Fingers tighten an antenna's coupling by this sleeve, which is fixed for good round a knurled brass shell 7.4 mm in diameter and 8 mm long. It must pass 0.8 N m to the shell. The host board's edge lies 5.48 mm from the axis, and a turning knuckle of 9.55 mm diameter starts 0.2 mm above the shell's upper end, so the sleeve may not rise past that end. Hands may be damp or cold. 5,000 a year.

Moulding the sleeve straight over the knurl saves a separate fixing. The torque spreads over the shell's whole surface: 800 N mm / (3.7 mm x π x 7.4 x 8 mm²) = 1.2 MPa, little for glass-filled PBT.

The diameter is 10 mm, inside the edge limit. Thirty-six vee flutes, 0.3 mm deep, give the fingers hold and leave about 1 mm of wall at their roots. They run along the axis, so the mould draws off them without slides.

The mould parts at the foot of the ribs, 1.2 mm up. Below that line is a plain 9.2 mm band; above it the ribs lean in. Both sides have 0.6 degrees of draft away from the parting. A cone over the last 0.9 mm narrows the top to 8.8 mm. Both ends finish flush with the shell, where the mould closes on brass.

CAD program (CadQuery, mm):

```python
"""Grip."""

from math import radians, tan
import cadquery as cq

DRAFT = 0.6  # on the moulded walls
SLOPE = tan(radians(DRAFT))
GRIP_D, GRIP_L, BAND_D, BAND_L, GRIP_TOP_D, GRIP_CONE, RIBS, RIB_DEPTH = 10, 8, 9.2, 1.2, 8.8, 0.9, 36, 0.3
NUT_D = 7.4

grip = (
    cq.Workplane("XZ")
    .polyline([
        (NUT_D / 2, 0), (BAND_D / 2, 0), (BAND_D / 2 + BAND_L * SLOPE, BAND_L), (GRIP_D / 2, BAND_L),
        (GRIP_D / 2 - (GRIP_L - GRIP_CONE - BAND_L) * SLOPE, GRIP_L - GRIP_CONE),
        (GRIP_TOP_D / 2, GRIP_L), (NUT_D / 2, GRIP_L),
    ])
    .close()
    .revolve(360, (0, 0), (0, 1))
)

# Vee flutes leave the ribs, and lean in with the draft
flute = (
    cq.Workplane("XY")
    .box(RIB_DEPTH * 2 ** 0.5, RIB_DEPTH * 2 ** 0.5, 2 * GRIP_L)
    .rotate((0, 0, 0), (0, 0, 1), 45)
    .rotate((0, 0, 0), (0, 1, 0), -DRAFT)
)
flutes = (
    cq.Workplane("XY", origin=(0, 0, BAND_L))
    .polarArray(GRIP_D / 2, 0, 360, RIBS)
    .eachpoint(lambda loc: flute.val().moved(loc), useLocalCoordinates=True)
)

result = grip.cut(flutes)
```
